This is the long wall of a drone's drop box. A floor leaf hangs from it, and a rear door is hinged on one side of the box and caught on the other.

Datum: mid-length of the wall at the floor's upper face; y toward the rear.
- Corner posts: rounded noses end at y ±190, lid 334 mm up. M3 screws at y ±184, heights 20, 166 and 313.
- Floor hinges: M3 screws at y ±101 and ±119, height 25.
- Floor leaf's stop: a rubber strip glued to the wall's outer face, y 130 to 178, heights 8 to 18. The leaf's heel strikes it when the floor falls open.
- Door hinges or catches: M3 screws at y 174.7, heights 68, 86, 258 and 276.
- The floor moves and must not rub.
- A 10 kg parcel may rest wholly on one side's hinges.
- Light weight matters. Two per box, 300 a year.

The wall is a flat sheet with holes, so I route and drill it from cured phenolic laminate; no tool is needed for 300 a year. Aluminium of the same thickness would weigh nearly twice as much.

At 1.5 mm the sheet is thin, but the load comes in near its lower edge. A 98 N parcel on four hinge screws presses each hole with 24.5 N, or 5.4 MPa on 3 x 1.5 mm. The blow of the leaf's heel on the rubber strip I have not worked out: let the floor of the first box fall open repeatedly with a 10 kg parcel on it, since the parcel drives the leaf down harder than its own weight does, and look for cracks round the strip and the nearest hinge screws.

The panel measures 379.6 x 333.7 mm. That leaves 0.2 mm at each post's nose and 0.3 mm above the floor.

Door hinges and catches use the same screw spacing, so one drilling pattern serves both. The left wall is then the same panel as the right one, and there is only one spare to stock. All fourteen holes are 3.4 mm, drilled in the same setting as the outline.

CAD program (CadQuery, mm):

```python
"""Side panel. Carries a leaf's hinges, and at its rear edge the door's hinges or catches.

Drawn lying flat: x runs toward the rear (the brief's y), y is the height above the floor's underside, 3 mm below the brief's datum, and z is the thickness.
"""

import cadquery as cq

BOTH = (-1, 1)

CLEAR = {3: 3.4, 4: 4.5, 6: 6.4, 8: 8.4}
PLATE = 3
PANEL = 1.5
BOX_H = 340
BOX_CORNER = 10
BOX_L = 400
LID_Z, WALL_Z = BOX_H - PLATE, PLATE + 0.3
PANEL_INSET = 16
PANEL_SCREW_ZS = (23, 169, 316)
HATCH_HINGE_Y = 110
CLEVIS_SCREW = (9, 25)
DOOR_Y = BOX_L / 2 + 0.2
DOOR_T = 2.5
DOOR_HINGE_ZS = (80, 270)
DOOR_PIN_Y = DOOR_Y + DOOR_T - PLATE


def panel_screws(span):
    return [(side * (span / 2 - PANEL_INSET), z) for side in BOTH for z in PANEL_SCREW_ZS]


CLEVIS_SCREWS = [(side * CLEVIS_SCREW[0], CLEVIS_SCREW[1]) for side in BOTH]


def box_panel(span, more=()):
    half = span / 2 - BOX_CORNER - 0.2
    return (
        cq.Workplane("XY")
        .moveTo(0, (WALL_Z + LID_Z) / 2)
        .rect(2 * half, LID_Z - WALL_Z)
        .pushPoints([*panel_screws(span), *more])
        .circle(CLEAR[3] / 2)
        .extrude(PANEL)
    )


below = [(side * HATCH_HINGE_Y + a, PLATE + b) for side in BOTH for a, b in CLEVIS_SCREWS]

result = box_panel(BOX_L, below + [(DOOR_PIN_Y - b, z + a) for z in DOOR_HINGE_ZS for a, b in CLEVIS_SCREWS])
```
